- Carries the sliding length stop of a metal saw, beside the table.
- Table: horizontal bore of 14.32 mm, 31 mm deep from its side face, with an M6 set screw from above at 12 mm depth.
- Stop arm: hub 32 mm long with a 14.5 mm bore, clamped by a knob screw. Its middle must reach 290 mm from the table's face.
- Bars are pushed against the stop by hand with about 20 N, parallel to the rod and 86 mm off its axis. The stop should give no more than 0.2 mm.
- Wet with coolant, handled daily.
- 2,000 a year.

A bright-drawn bar of 14.287 mm fits both bores as it comes, so nothing needs turning along its length. The lathe only faces and chamfers the two ends. C45 resists the marks of the clamping screws, and zinc plating keeps off rust from the coolant.

The rod is 343 mm long. Thirty sit in the table, 1 mm short of the bore's end, and 313 stand out. With the hub at its far setting, 7 mm of rod still show beyond it.

The off-centre push bends the rod: 20 N x 86 mm over 290 mm turns its end by 0.0012 rad, and at 86 mm from the axis that is 0.1 mm. So the plain bar is stiff enough, and a second guide rod is not needed.

The model, in OpenSCAD:

```openscad
// Stop rod, along y. The table's side face lies at y = -75, and the rod stands out of it toward -y.

$fn = 96;

STOP_ROD_D = 14.287;
STOP_ROD_Y = [-388, -45];
CHAMFER = 1;

// Rod along z from the origin, chamfered at both ends.
module chamfered_rod(d, length, c) {
    r = d / 2;
    rotate_extrude()
        polygon([
            [0, 0],
            [r - c, 0],
            [r, c],
            [r, length - c],
            [r - c, length],
            [0, length]
        ]);
}

translate([0, STOP_ROD_Y[1], 0])
    rotate([90, 0, 0])
        chamfered_rod(STOP_ROD_D, STOP_ROD_Y[1] - STOP_ROD_Y[0], CHAMFER);
```
